Background: a drone's radio receiver has two T-shaped aerials, one under each front arm. Each needs a holder.
- Arm: metal, 14 mm wide and 6 mm thick, with no holes to spare. Motor leads lie on top of it and must be held down there too.
- Aerial: lies across the arm, its axis 6 mm below the arm's underside. Its soft hub is 5 mm thick and keeps that size for 20 mm.
- Its lead, 1.1 mm thick, leaves the middle of the hub along the arm, toward the craft's centre.
- The aerial weighs 3.5 g. Its hub must go in and out without tools.
- It must not work loose from vibration.
- 300 a year.

With no hole in the arm, the holder has to be a saddle that a cable tie pulls up. Its channel is 14.4 mm wide, and the 1.8 mm side walls reach 3.6 mm up the arm, so it cannot twist round.

The hub snaps in from below. Its seat is 4.9 mm across, a light squeeze on the soft 5 mm hub, and the mouth narrows to 4.4 mm. Lips along the whole 18 mm width would make it hard to push in, so I keep them only over the middle 8 mm and open the rest to 5.4 mm.

The body extends 14 mm inboard of the hub to give the tie a place. A 2 mm slot along it takes the lead from below, and the tie then closes the slot, so one tie holds the saddle, this lead and the motor leads.

PETG printing suits 300 small pieces a year. The clip stands on its underside with the channel upward, so the channel needs no support.

CAD program (CadQuery, mm):

```python
"""Aerial clip. A saddle, tied under a front arm. The aerial's soft hub snaps in from below past two short lips, and its lead lies in a slot that the tie shuts.
The arm's underside is at z = 66 (ARM_Z); x = 0 is on the hub's axis, and x points away from the craft's centre."""

import cadquery as cq

PRINT_PLAY = 0.4
PLATE = 3
ARM_T = 6
MAIN_Z = 63
ARM_Z = MAIN_Z + PLATE
ARM_W = 14
CLIP_ENDS = (-14, 4.5)
CLIP_W = 18
CLIP_FOOT = 56.4
CLIP_TOP = 69.6
AERIAL_Z, AERIAL_HUB, HUB_SEAT, HUB_MOUTH, HUB_LIP = 60, 5, 4.9, 4.4, 8

length = CLIP_ENDS[1] - CLIP_ENDS[0]

# Saddle
clip = (
    cq.Workplane("XY", origin=(CLIP_ENDS[0], 0, CLIP_FOOT))
    .box(length, CLIP_W, CLIP_TOP - CLIP_FOOT, centered=(False, True, False))
    .faces("<Z").edges("|X").fillet(1)
)
arm = (
    cq.Workplane("XY", origin=(CLIP_ENDS[0], 0, ARM_Z))
    .box(length, ARM_W + PRINT_PLAY, ARM_T, centered=(False, True, False))
)

# Hub seat and its mouth
seat = (
    cq.Workplane("XZ", origin=(0, 0, AERIAL_Z))
    .circle(HUB_SEAT / 2)
    .extrude(CLIP_W / 2, both=True)
)
mouth = (
    cq.Workplane("XZ", origin=(0, 0, AERIAL_Z))
    .polyline([
        (HUB_MOUTH / 2 + 0.8, CLIP_FOOT - AERIAL_Z),
        (HUB_MOUTH / 2, -1.6),
        (HUB_MOUTH / 2, 0),
        (-HUB_MOUTH / 2, 0),
        (-HUB_MOUTH / 2, -1.6),
        (-HUB_MOUTH / 2 - 0.8, CLIP_FOOT - AERIAL_Z),
    ])
    .close()
    .extrude(CLIP_W / 2, both=True)
)

# Clearance on both sides of the lips
sides = (
    cq.Workplane("XY", origin=(0, 0, AERIAL_Z))
    .pushPoints([(0, s * (CLIP_W + HUB_LIP) / 4) for s in (-1, 1)])
    .rect(AERIAL_HUB + PRINT_PLAY, (CLIP_W - HUB_LIP) / 2)
    .extrude(-ARM_T)
)

# Slot for the lead
slot = (
    cq.Workplane("XY", origin=(-length / 2, 0, AERIAL_Z + 1))
    .rect(length, 2)
    .extrude(-ARM_T)
)

result = clip.cut(arm).cut(seat.union(mouth)).cut(sides).cut(slot)
```
